Our robot charges through two flat metal strips on its front. This part holds them in place and apart. It lies in a flat-bottomed pocket of the plastic front cover, 104 × 50 mm with 4 mm corners.

Measured from the pocket's centre, the strips' centre lines lie 11 mm above and below. Each strip is 96 × 14 × 1.5 mm with 2 mm corners. It has two M4 studs, 36 mm either side of the middle, which go on through 4.5 mm holes in the cover.

The dock's sprung contacts are 4 mm wide and slide along the strips, so nothing may stand higher than the strips' faces. The supply is 29.4 V at 8 A, and a worn contact can heat a strip to 100 °C. Expect splashes of disinfectant. Yearly need: 2,000.

At 100 °C ABS is already soft, so I mould this in polycarbonate, which keeps its shape to well over 120 °C.

The block is 103.4 × 49.4 mm at its foot, 0.3 mm clear of the pocket all round, and its sides taper by 1 degree. It is 4 mm thick. Two recesses, 1 mm deep and 0.2 mm larger than the strips on each side, line the strips up. A 1.5 mm strip then stands 0.5 mm proud of the rim, so a sliding contact never meets plastic.

Between the recesses a bar of 7.6 mm remains, wider than the 4 mm contact, which therefore can't bridge the strips. Under each strip 3 mm of floor is left, with 4.5 mm holes for the studs.

The part in OpenSCAD (millimetres):

```openscad
// Contact carrier. Lies in the front shell's pad; z points out. Its rim and middle bar part the two strips.

$fn = 96;

DRAFT = 1;
CONTACT_X = 52;
CONTACT_PAD_H = 50;
STRIP_PITCH = 22;
STRIP = [96, 14];
STUD_X = 36;
CARRIER_T = 3;
eps = 0.01;

// A rounded rectangle of size [x, y] and corner radius r, drawn in by inset,
// h high and narrowing by the draft angle on the way up.
module drafted(size, r, h, inset = 0, draft = 0) {
    x = size[0] / 2 - r;
    y = size[1] / 2 - r;
    hull()
        for (sx = [-1, 1], sy = [-1, 1])
            translate([sx * x, sy * y, 0])
                cylinder(h = h, r1 = r - inset, r2 = r - inset - h * tan(draft));
}

difference() {
    drafted([2 * CONTACT_X, CONTACT_PAD_H], 4, CARRIER_T + 1, 0.3, DRAFT);

    for (y = [-STRIP_PITCH / 2, STRIP_PITCH / 2]) {
        translate([0, y, CARRIER_T])
            drafted(STRIP, 2, 1 + eps, -0.2);

        for (x = [-STUD_X, STUD_X])
            translate([x, y, -eps])
                cylinder(h = CARRIER_T + 2 * eps, d = 4.5);
    }
}
```
